- A round vial tray is slid in by hand over a flat floor until it meets two of these stops. It then drops onto a centring cone that catches it up to 3 mm off centre.
- Datum: the cone's axis and the floor's upper face.
- Tray: acetal plate, 335 mm across and 6.35 mm thick. Its underside is 15 to 16 mm above the floor while it is pushed, and 12 mm once it has dropped.
- The stopping faces lie 169 mm from the axis, 35° to either side of straight back, so the seated tray turns 1.5 mm clear of them.
- Floor: 1.5 mm steel sheet, reached from below; it is drilled to suit the stop.
- Load: a hand's push, say 50 N.
- Occasional water drops.
- Quantity: 600 a year.

A round post gives the tray's rim the same contact whichever way it is turned on the floor, so plain rod is enough. I saw it from 12.7 mm acetal, which won't scar the tray's edge and doesn't rust.

While it is pushed, the tray's plate reaches up to about 22 mm above the floor. At 28 mm the post stands some 6 mm higher, so a tray held a little high still meets it.

One blind M4 thread, 12 mm deep, takes a screw from under the floor, and the top stays closed. A push of 50 N at 22 mm gives 1.1 N m. Levering about the post's edge, 6.35 mm from the screw, that pulls the screw with about 170 N, which is little for M4 in 10 mm of thread. Bending in the rod is 1100 / 201 = 5.5 MPa.

CAD program (CadQuery, mm):

```python
"""Tray stop, drawn about its own axis, not the cone's; it stands on the floor's upper face at z = 0."""

import cadquery as cq

STOP_D = 12.7
STOP_H = 28
THREADS = {2: (0.4, 2.4), 2.5: (0.45, 2.9), 3: (0.5, 3.4), 4: (0.7, 4.5), 5: (0.8, 5.5), 6: (1, 6.6), 8: (1.25, 9)}


def tapped(body, face, d, depth):
    """Blind threads, drilled two pitches deeper."""
    pitch = THREADS[d][0]
    body = body.faces(face).workplane().hole(d, depth)
    return body.faces(face).workplane().hole(d - pitch, depth + 2 * pitch)


STOP_TAP = 12

stop = cq.Workplane("XY").circle(STOP_D / 2).extrude(STOP_H)
stop = tapped(stop, "<Z", 4, STOP_TAP)

result = stop
```
